- The shin of a small walking robot: it ties the ankle servo to the part that turns at the knee.
- Datum: the ankle servo's axis, at mid-case; x runs up the leg.
- Ankle servo: 40 mm between its end faces, 20 mm wide, top at x = 30.5. M2 threads in both faces at x = 20.5, 7.5 mm either side of the middle, and at x = 27.5 on the middle.
- A 20 mm disc turns about the axis close to one face. The ankle's moving arms pass 24 mm from mid-case on that side and 26.5 mm on the other.
- Knee part: a flat 2 mm web whose face lies at x = 41, with holes on a 7 mm grid, 2.7 mm before its powder coat. M2 bolts and 2.5 mm spring pins (holes 2.5 to 2.6 mm) join it.
- Loads: 20 N of weight; knee torque 0.37 N m walking, 1.67 N m if blocked.
- 4,000 a year, for indoor use.

The job is to bridge from two end faces to one web above them, which is a U. At 4,000 a year I have it laser cut and bent from 2 mm 5052 aluminium rather than pay for a die, then tumbled and powder coated.

The U is 40.2 mm wide inside: 0.2 mm more than the servo, for a coat on each wall. Each cheek takes three screws in a triangle, so the six share the knee's torque. With 1.6 mm heads they end 23.7 mm from mid-case, inside the 24 mm limit.

The cheeks are 24 mm wide and start at x = 11, 1 mm clear of the turning disc, with 8 mm corner radii. The web's inner face is at x = 39, which leaves 8.5 mm above the servo for nuts and bolt ends.

Four bolt holes lie at the corners of a 14 mm square, with two pin holes between them. All are cut at 2.7 mm and the coat closes them to the pin's size. The part is symmetrical, so it can't be fitted the wrong way round.

The model, in CadQuery:

```python
"""Shin holder. Grips the tail of the ankle's pitch servo, in whose frame it is drawn; it is the same either way round."""

import cadquery as cq

WHITE_T = 2  # thickness of the sheet
M2_HOLE = 2.4
COAT_ROOM = 0.2  # in a U that grips a servo and in a pin's hole, for two coats of powder
SERVO_H = 40
HORN_PCD = 14
ROW_MID = 20.5
ROW_FAR = 27.5
ROW_SIDE = 7.5
MID_PAIR = [(ROW_MID, -ROW_SIDE), (ROW_MID, ROW_SIDE)]
TRIANGLE = [*MID_PAIR, (ROW_FAR, 0)]
FORK_W, FORK_REACH, FORK_EYE = 24, 23, 7.2
GRID = HORN_PCD / 2
WEB_BOLTS = [(i * GRID, j * GRID) for i in (-1, 1) for j in (-1, 1)]
DOWEL_D = 2.5
WEB_DOWELS = [(-GRID, 0), (GRID, 0)]
WEB_HOLE = DOWEL_D + COAT_ROOM  # as cut: 0.05 to 0.1 of powder leaves the 2.6 to 2.5 that an ISO 8752 pin asks for
SHIN = 64
GRIP = SERVO_H + COAT_ROOM
HOLDER_TIP, HOLDER_CORNER = 11, 8
HOLDER_TOP = SHIN - FORK_REACH


def channel(width, depth, t):
    """Section of a bent channel by its outside sizes: the web lies on y = 0, the legs run up +y."""
    w, r = width / 2, 2 * t
    return (
        cq.Workplane(web)
        .moveTo(-w, depth)
        .lineTo(-w, r)
        .tangentArcPoint((-w + r, 0), relative=False)
        .lineTo(w - r, 0)
        .tangentArcPoint((w, r), relative=False)
        .lineTo(w, depth)
        .lineTo(w - t, depth)
        .lineTo(w - t, r)
        .tangentArcPoint((w - r, t), relative=False)
        .lineTo(-w + r, t)
        .tangentArcPoint((-w + t, r), relative=False)
        .lineTo(-w + t, depth)
        .close()
    )


web = cq.Plane(origin=(HOLDER_TOP, 0, 0), xDir=(0, 0, 1), normal=(0, -1, 0))
cheek = cq.Workplane("XY", origin=(0, 0, GRIP / 2 + WHITE_T))
web_face = cq.Workplane(cq.Plane(origin=(HOLDER_TOP, 0, 0), xDir=(0, 0, 1), normal=(1, 0, 0)))

holder = (
    channel(GRIP + 2 * WHITE_T, HOLDER_TOP - HOLDER_TIP, WHITE_T)
    .extrude(FORK_W / 2, both=True)
    .edges("|Z and <X")
    .fillet(HOLDER_CORNER)
    .copyWorkplane(cheek)
    .pushPoints([(ROW_MID, 0)])
    .hole(FORK_EYE)
    .copyWorkplane(cheek)
    .pushPoints(TRIANGLE)
    .hole(M2_HOLE)
    .copyWorkplane(web_face)
    .hole(FORK_EYE, WHITE_T)
    .copyWorkplane(web_face)
    .pushPoints([*WEB_BOLTS, *WEB_DOWELS])
    .hole(WEB_HOLE, WHITE_T)
)

result = holder
```
